Each leg of a 2.1 kg walking robot hangs from a turning horn in the pelvis through this piece, which also lets the leg roll 10° in and 45° out; 100 a year, indoors. With the hip's centre as datum (x rearward, z up), the 22 mm pelvis horn faces down at z 47.5 with four M2 threads on a 16 mm circle, the roll servo's like horn faces rearward at x 52.8, and a 7.92 mm bush on the roll axis reaches forward from x −20 to −23.2. The hip block between them sweeps a 44.2 mm radius about the roll axis, the raised thigh swings past the front at mid-height, a flat cable runs down the front under a guide with M2 screws at y ±5.7, z 36, and roll and pitch servos each give up to 1.67 N m.

Two pivots 73.5 mm apart under one horn call for a fork, and 2 mm 5052 sheet, cut and bent twice, gives one without tooling. Both pivot holes are reamed in one jig after bending.

The rear overhang is why the sheet is 2 mm thick: at 1.5 mm it would bend 2.4 times as far. Pitch torque puts 1.67 / 0.0735 = 23 N on the rear pivot, 42 mm beyond the horn's rim. In a plate 26 x 2 mm that is 0.95 N m over 17.3 mm³, about 55 MPa. The roll torque twists the same plate: 3 x 1.67 N m over 26 x 2² mm³ is about 48 MPa in shear. Together, √(55² + 3 x 48²), they come to about 100 MPa, half of the 193 MPa at which 5052-H32 yields, so the sheet is ordered in that temper.

The top plate's underside is at z 45.5, only 1.3 mm above the sweeping block. Pan heads 1.6 mm high would be struck, so the horn's screws are countersunk from below.

The rear cheek stays 26 mm wide because it takes the roll torque. The front one only carries a pivot, so it is waisted to 12 mm to let the thigh past. Its two M2 threads for the guide are tapped straight into the sheet.

The part in FreeCAD (millimetres):

```python
"""Hip yoke. The origin is the hip's centre."""

import math
import FreeCAD as App
import Part
from FreeCAD import Vector

X = Vector(1, 0, 0)
Z = Vector(0, 0, 1)
SHEET = 1.5
FORK_SHEET = 2.0
M2_CLEAR = 2.3
M2_SUNK_CLEAR = 2.5
M2_SINK = 4.5
PLAY = 0.3
LEAD_IN = 0.3  # chamfer at the mouth of a pivot bore
SERVO_HALF = 16.0
HORN_FACE = 20.5
HORN_CIRCLE = 16.0
PIVOT_D = 8.0
CHEEK_R = 12.0
ROLL_SERVO_X = 2 * SERVO_HALF + PLAY  # behind the pitch axis
CAP_FRONT = 18.5  # inner face of the flange that carries the roll pivot
FORK_FRONT, FORK_REAR = -(CAP_FRONT + SHEET + 0.7), ROLL_SERVO_X + HORN_FACE
YOKE_HEIGHT = 47.5
YOKE_WAIST, YOKE_WAIST_Z, YOKE_HOLLOW = 6.0, 23.0, 16.0  # the front cheek makes way for the raised thigh
GUIDE_SCREWS = [(-5.7, 36), (5.7, 36)]
CHEEK_FACE = FORK_FRONT - FORK_SHEET


def belt(x, *circles):
    """The outline, in the plane at x, that a belt takes anticlockwise round circles (y, z, radius); a negative radius is a hollow."""
    centres = [Vector(x, u, v) for u, v, _ in circles]
    normals, turns = [], []
    for k, (_, _, radius) in enumerate(circles):
        following = (k + 1) % len(circles)
        span = centres[following] - centres[k]
        lean = math.acos((radius - circles[following][2]) / span.Length)
        normals.append(math.atan2(span.z, span.y) - lean)
    for k, (_, _, radius) in enumerate(circles):
        start, end = normals[k - 1], normals[k]
        wrap = (end - start) % (2 * math.pi) - (2 * math.pi if radius < 0 else 0)
        angles = [start + wrap * share for share in (0, 0.5, 1)]
        turns.append([centres[k] + Vector(0, math.cos(a), math.sin(a)) * radius for a in angles])
    return face_through(turns)


def face_through(turns):
    """A face from its turns (start, middle, end), joined by straight lines."""
    edges = []
    for (start, middle, end), following in zip(turns, turns[1:] + turns[:1]):
        if (end - start).Length > 1e-6:
            edges.append(Part.Arc(start, middle, end).toShape())
        if (following[0] - end).Length > 1e-6:
            edges.append(Part.LineSegment(end, following[0]).toShape())
    return Part.Face(Part.Wire(edges))


def bend(centre, first, second, length, thickness=SHEET):
    """A right-angle bend about a line through centre, from the plate that lies toward first to the one toward second."""
    axis = first.cross(second)
    base = centre - axis * (length / 2)
    middle = (first + second) * math.sqrt(0.5)
    inner, outer = thickness, 2 * thickness
    profile = face_through([
        [base + way * outer for way in (first, middle, second)],
        [base + way * inner for way in (second, middle, first)],
    ])
    return profile.extrude(axis * length)


def holes(x, points, diameter, depth):
    """Cutters for round holes along x through a cheek that starts at x."""
    return [Part.makeCylinder(diameter / 2, depth + 2, Vector(x - 1, u, v), X) for u, v in points]


def countersinks(points, way, depth):
    """Cutters for ISO 10642 M2 screws, entered from way."""
    cutters = []
    for point in points:
        cutters.append(Part.makeCylinder(M2_SUNK_CLEAR / 2, depth + 1, point, -way))
        sink = (M2_SINK - M2_SUNK_CLEAR) / 2  # 90 degrees
        cutters.append(Part.makeCone(M2_SINK / 2, M2_SUNK_CLEAR / 2, sink, point, -way))
    return cutters


def lead_in(point, way, diameter, size=LEAD_IN):
    """A cutter that chamfers the mouth of a bore; way points out of it."""
    return Part.makeCone(diameter / 2 + size, diameter / 2 - size, 2 * size, point, -way)


def horn_circle(u=0, v=0):
    return [(u + i * HORN_CIRCLE / 2, v + j * HORN_CIRCLE / 2) for i, j in ((1, 0), (0, 1), (-1, 0), (0, -1))]


def horn_pattern(x, depth):
    """Four M2 on the Dynamixel AX horn's 16 circle and the reamed pivot: a cheek fits either the horn or the idler bush."""
    return holes(x, horn_circle(), M2_CLEAR, depth) + holes(x, [(0, 0)], PIVOT_D, depth)


t, half = FORK_SHEET, 13.0
root, hollow = YOKE_HEIGHT - 2 * t, YOKE_WAIST + YOKE_HOLLOW

rear = belt(FORK_REAR, (0, 0, half), (half, root, 0), (-half, root, 0)).extrude(X * t)
rear = rear.cut(horn_pattern(FORK_REAR, t))
rear = rear.cut(lead_in(X * (FORK_REAR + t), X, PIVOT_D))

front = belt(
    CHEEK_FACE,
    (0, 0, CHEEK_R),
    (hollow, YOKE_WAIST_Z, -YOKE_HOLLOW),
    (half, root, 0),
    (-half, root, 0),
    (-hollow, YOKE_WAIST_Z, -YOKE_HOLLOW),
).extrude(X * t)
front = front.cut(horn_pattern(CHEEK_FACE, t) + holes(CHEEK_FACE, GUIDE_SCREWS, 2, t))  # M2
front = front.cut(lead_in(X * CHEEK_FACE, -X, PIVOT_D))

rear_bend = bend(Vector(FORK_REAR - t, 0, root), X, Z, 2 * half, t)
front_bend = bend(Vector(FORK_FRONT + t, 0, root), -X, Z, 2 * half, t)

top = Part.makeBox(FORK_REAR - FORK_FRONT - 2 * t, 2 * half, t, Vector(FORK_FRONT + t, -half, YOKE_HEIGHT - t))
top = top.cut(Part.makeCylinder(PIVOT_D / 2, t + 2, Vector(0, 0, YOKE_HEIGHT - t - 1)))
for cutter in countersinks([Vector(x, y, YOKE_HEIGHT - t) for x, y in horn_circle()], -Z, t):
    top = top.cut(cutter)

yoke = rear.multiFuse([rear_bend, top, front_bend, front]).removeSplitter()

result = yoke
Part.show(result)
```
